A camera's ball-shaped head tilts between two of these supports, so 40,000 are needed a year. Measured from the tilt axis and the head's mid-plane, each holds a fixed bush: a 24 mm journal from 34.9 to 37.8 mm out, a 12.6 mm nose to 39.85 mm, a 9.2 mm key slot below, and two 2 mm screws 8.7 mm either side of the axis, with heads 0.8 mm thick. Its foot stands in a pocket of the body, 33 mm below the axis, 19.2 mm wide and 27.4 to 39.4 mm out, with holes for two 2.6 mm screws from below at 35.2 mm out and ±5.9 mm. The head's 83 mm ball has flats 34.3 mm out, a visor turns outside at 40.2 mm, and two 1.5 mm cable bundles climb to the bush; the load is 15 N down and 0.5 N m about the axis.

Between the head's flat and the visor there are 5.9 mm, and the cheek uses 4.5 of them, from 34.9 to 39.4 mm. It is a shallow dome of 23.1 mm radius on a neck 19 mm wide, hollow inside with a 1.6 mm wall. ABS is moulded along the tilt axis, and one slide forms the two screw holes in the neck's end. The same shape, turned round, serves both sides.

A ring 24.2 mm inside takes the journal. It is open below, between two ribs that key the bush and leave a 6.6 mm way for the cables. Small ribs in the neck hold the bundles while the cheek is fitted.

The key ribs, about 10 mm from the axis, take the 0.5 N m as 50 N, and two screws hold the bush in. Their heads sit in a seat sunk 0.5 mm, and so stay 0.5 mm clear of the visor. Bosses on both sides of the cable way take the screws from below, and the neck's outside blends into the dome with 2 mm.

The model, in CadQuery:

```python
"""Cheek."""

import math
import cadquery as cq

DRAFT = 1.0
PILOT = 2.05
SMALL_CLEAR = 2.3
AXIS_Z = 79.5
HARNESS_D = 1.5
BOWL_R = 42.3
CHEEK_IN, CHEEK_OUT, CHEEK_R, CHEEK_WALL = 34.9, 39.4, 23.1, 1.6
NECK_W, NECK_IN, NECK_SHOULDER = 19, 27.5, 36.4
DOME_BLEND = 2
NECK_Z = 46.5  # the neck's end, in the body's pocket; this and AXIS_Z are heights above the table, but the cheek is drawn from the tilt axis
CHEEK_SCREW_X, CHEEK_SCREW_Y = 35.2, 5.9
JOURNAL_D = 24
NOSE_D = 12.6
KEY_W = 9
WAY_W = 6.6
BUSH_SCREWS = [(-8.7, 0), (8.7, 0)]
BUSH_SEAT = 38.9


def tan(degrees):
    return math.tan(math.radians(degrees))


def figure(corners):
    """A closed figure; a third number rounds that corner."""
    points = [c[:2] for c in corners]
    sketch = cq.Sketch().polygon(points + points[:1])
    for x, y, radius in (c for c in corners if len(c) == 3):
        sketch = sketch.vertices(cq.selectors.NearestToPointSelector((x, y, 0))).fillet(radius).reset()
    return sketch


def pilot(diameter, mouth, end):
    """Profile of a drafted pilot hole for a thread-forming screw, which has this diameter 3 mm down."""
    way = math.copysign(1, end - mouth)
    radius = lambda depth: diameter / 2 + (3 - depth) * tan(0.55)
    return [(0, mouth), (radius(0) + 0.3, mouth), (radius(0.3), mouth + 0.3 * way), (radius(abs(end - mouth)), end), (0, end)]


def neck_plan(inset):
    """Section of a cheek's neck, less an even layer."""
    half = NECK_W / 2 - inset
    shoulder = NECK_SHOULDER - 0.6 * inset
    wider = half + (NECK_SHOULDER - NECK_IN) * tan(DRAFT)
    return (
        cq.Sketch()
        .arc((shoulder, -half), (CHEEK_OUT - 0.1 - inset, 0), (shoulder, half))
        .segment((shoulder, half), (NECK_IN, wider))
        .segment((NECK_IN, wider), (NECK_IN, -wider))
        .segment((NECK_IN, -wider), (shoulder, -half))
        .assemble()
        .vertices(">X")
        .fillet(max(1.8 - inset, 0.4))
        .reset()
    )


def cheek_body(inset):
    """Dome and neck of the right cheek, less an even layer."""
    if inset:
        dome = [(16 - 0.25 * inset, CHEEK_OUT - inset, 12 - inset), (CHEEK_R + 1.3 - 2.12 * inset, CHEEK_IN)]
    else:
        dome = [(16, CHEEK_OUT, 12), (CHEEK_R - 0.15, CHEEK_IN + 0.8, 0.6), (CHEEK_R, CHEEK_IN)]
    profile = figure([(0, CHEEK_IN), (0, CHEEK_OUT - inset), *dome])
    neck = (
        cq.Workplane("XY", origin=(0, 0, NECK_Z - AXIS_Z))
        .placeSketch(neck_plan(inset))
        .extrude(AXIS_Z - NECK_Z - 8)
    )
    body = cq.Workplane("ZX").placeSketch(profile).revolve(360, (0, 0, 0), (0, 1, 0)).union(neck)
    if not inset:
        body = body.edges().filter(lambda e: e.geomType() in ("BSPLINE", "HYPERBOLA")).fillet(DOME_BLEND)
    return body


def head_room():
    """What the cheeks leave free for the head."""
    ball = cq.Workplane("XY").sphere(BOWL_R).rotate((0, 0, 0), (0, 0, 1), 90)
    return ball.intersect(cq.Workplane("XY").box(2 * CHEEK_IN, 100, 100))


bottom, inside, socket = NECK_Z - AXIS_Z, CHEEK_OUT - CHEEK_WALL, JOURNAL_D / 2 + 0.1

room = cheek_body(CHEEK_WALL)
rib_root = 1.1 / 2 + 4.4 * tan(0.6)
for side in (-1, 1):
    # screw bosses on both sides of the harness's way
    boss = (
        cq.Workplane("YZ", origin=(CHEEK_OUT, 0, 0))
        .moveTo(side * (WAY_W / 2 + 12) / 2, bottom + (7.9 - 2) / 2)
        .rect(12 - WAY_W / 2, 7.9 + 2)
        .extrude(CHEEK_SCREW_X - 2.4 - CHEEK_OUT, taper=DRAFT)
    )
    # the harness is pressed in between these ribs before the cheek goes on
    rib = (
        cq.Workplane("XZ", origin=(CHEEK_OUT, side * (HARNESS_D - 0.05), bottom + 5))
        .polyline([(0, -rib_root), (0, rib_root), (-4.4, 1.1 / 2), (-4.4, -1.1 / 2)])
        .close()
        .extrude(-side * (WAY_W / 2 + 0.5 - (HARNESS_D - 0.05)))
    )
    room = room.cut(boss).cut(rib)

cheek = cheek_body(0).cut(room).cut(head_room())

# socket for the bush, open below between the two ribs that key it
socket_plane = cq.Workplane("YZ", origin=(CHEEK_IN + 0.1, 0, 0))
socket_depth = inside + 0.2 - CHEEK_IN
ring = socket_plane.circle(socket + 1.1).circle(socket).extrude(socket_depth)
key = socket_plane.center(0, -10.5).rect(KEY_W, 6.4).extrude(socket_depth)
way = socket_plane.center(0, -10.5).rect(WAY_W, 8).extrude(socket_depth)
cheek = cheek.union(ring.union(key).cut(way))

nose_r = (NOSE_D + 0.2) / 2
nose_hole = (
    cq.Workplane("ZX")
    .polyline([(0, inside), (nose_r + 0.3, inside), (nose_r, inside + 0.3), (nose_r, CHEEK_OUT), (0, CHEEK_OUT)])
    .close()
    .revolve(360, (0, 0, 0), (0, 1, 0))
)
# sunk seat for the bush's screws, behind the visor
seat = (
    cq.Workplane("ZX")
    .polyline([
        (0, BUSH_SEAT),
        (22.4 / 2, BUSH_SEAT),
        (22.4 / 2 + (CHEEK_OUT - BUSH_SEAT) * tan(20), CHEEK_OUT),
        (0, CHEEK_OUT),
    ])
    .close()
    .revolve(360, (0, 0, 0), (0, 1, 0))
)
bush_holes = (
    cq.Workplane("YZ", origin=(inside, 0, 0))
    .pushPoints(BUSH_SCREWS)
    .circle(SMALL_CLEAR / 2)
    .extrude(BUSH_SEAT - inside)
)
cheek = cheek.cut(nose_hole).cut(seat).cut(bush_holes)

for y in (-CHEEK_SCREW_Y, CHEEK_SCREW_Y):
    screw_hole = (
        cq.Workplane("XZ", origin=(CHEEK_SCREW_X, y, 0))
        .polyline(pilot(PILOT, bottom, bottom + 6.8))
        .close()
        .revolve(360, (0, 0, 0), (0, 1, 0))
    )
    cheek = cheek.cut(screw_hole)

result = cheek
```
